Eighty of these links a year go into a hand-worn motion reader, where each turns a sensor shaft as a finger curls and carries the next link on a free hinge 55 mm away, parallel to the shaft. With the middle of the supporting fork's slot as datum, the slot's faces lie 2.3 mm to each side and leave a radius of 4.9 mm round the shaft; the shaft is 6 mm thick and runs right through, a 1.5 mm cross pin keys it at the datum, and the slot's back wall is set to stop a bar 4.2 mm high. At the free hinge a 3 mm pin is fixed in the next link, whose face lies 2.2 mm to the thumb side, while the pin's head bears 3.1 mm to the other side; the sensor's drag is 8 mN m, and the link should be light and not wobble.

Two parallel bores 55 mm apart decide this piece. It is printed flat in PLA, so that the layers run along the bar, and both bores are reamed afterwards.

The hub is 9.2 mm across, which leaves 0.3 mm to the slot's round and 1.6 mm of wall. It reaches 2.25 mm to the far side, 0.05 mm short of the cheek that takes its thrust, and stays 0.3 mm clear on the thumb side.

The bar is 4 mm wide and 4.2 mm high, with 1.2 mm rounded edges. The drag hardly stresses it, but a 10 N knock sideways at the far end would give about 54 MPa, near PLA's limit. That is the price of low mass.

The free hinge's eye is 5 mm long, leaving 0.2 mm to the next link and 0.1 mm to the pin's head. Reamed to 3.03 mm, it lets a pin of nominal size rock only 0.34 degrees.

The model, in CadQuery:

```python
"""Upright bar."""

import math

import cadquery as cq

HUB_BORE, LEAD_IN = 6, 0.3
CROSS_HOLE = 1.5
CROSS_Z = 3.4
BAR_CLOCK = 20
THRUST_PLAY = 0.05
FORK_GAP = 4.6
BEND_SENSOR_Y = -3.4
BAR_W, BAR_T, BAR_EDGE, BAR_BLEND = 4, 4.2, 1.2, 2
HUB_D = 9.2
EYE_D = 6.6
HUB_L = (BAR_W + FORK_GAP) / 2 - THRUST_PLAY
PIN_FREE = 3.03
EYE_L = 5
UPRIGHT_L = 55  # long enough for the elbow to stay bent, and stand off the finger, in a grip


def hub_bore(length):
    """A hub's bore along y, with its lead-in, and the cross hole through one wall."""
    foot = -BAR_W / 2
    bore = (
        cq.Workplane("XY")
        .polyline([
            (0, foot),
            (HUB_BORE / 2 + LEAD_IN, foot),
            (HUB_BORE / 2, foot + LEAD_IN),
            (HUB_BORE / 2, foot + length),
            (0, foot + length),
        ])
        .close()
        .revolve(360, (0, 0, 0), (0, 1, 0))
    )
    clock = math.radians(BAR_CLOCK)
    cross_plane = cq.Plane(
        origin=(0, BEND_SENSOR_Y + CROSS_Z, 0),
        xDir=(0, 1, 0),
        normal=(-math.sin(clock), 0, -math.cos(clock)),
    )
    cross = cq.Workplane(cross_plane).circle(CROSS_HOLE / 2).extrude(HUB_BORE)
    return bore.union(cross)


def boss(x, diameter, length, crown):
    """A round end of a bar along y, with a broken edge at its foot and a rounded crown."""
    return (
        cq.Workplane("XZ", origin=(x, -BAR_W / 2, 0))
        .circle(diameter / 2)
        .extrude(-length)
        .faces(">Y").edges().fillet(crown)
        .faces("<Y").edges().chamfer(LEAD_IN)
    )


def plain_bar(length, first_d):
    """A bar along -x with an eye at each end."""
    first = cq.Workplane("XZ").circle(first_d / 2).extrude(BAR_W / 2, both=True)
    eye = (
        cq.Workplane("XZ", origin=(-length, 0, 0))
        .circle(EYE_D / 2)
        .extrude(BAR_W / 2, both=True)
    )
    return (
        cq.Workplane("XZ", origin=(-length / 2, 0, 0))
        .rect(length, BAR_T)
        .extrude(BAR_W / 2, both=True)
        .union(first)
        .union(eye)
        .edges("|Y").filter(lambda e: abs(e.Center().z) > 1).fillet(BAR_BLEND)
        .faces("<Y or >Y").edges().fillet(BAR_EDGE)
    )


def hub_bar(length):
    """The hub reaches to the fork's far cheek."""
    return (
        plain_bar(length, HUB_D)
        .union(boss(0, HUB_D, HUB_L, 2 * LEAD_IN))
        .cut(hub_bore(HUB_L))
    )


pin_hole = (
    cq.Workplane("XZ", origin=(-UPRIGHT_L, -BAR_W / 2, 0))
    .circle(PIN_FREE / 2)
    .extrude(-EYE_L)
)

result = (
    hub_bar(UPRIGHT_L)
    .union(boss(-UPRIGHT_L, EYE_D, EYE_L, BAR_EDGE))
    .cut(pin_hole)
)
```
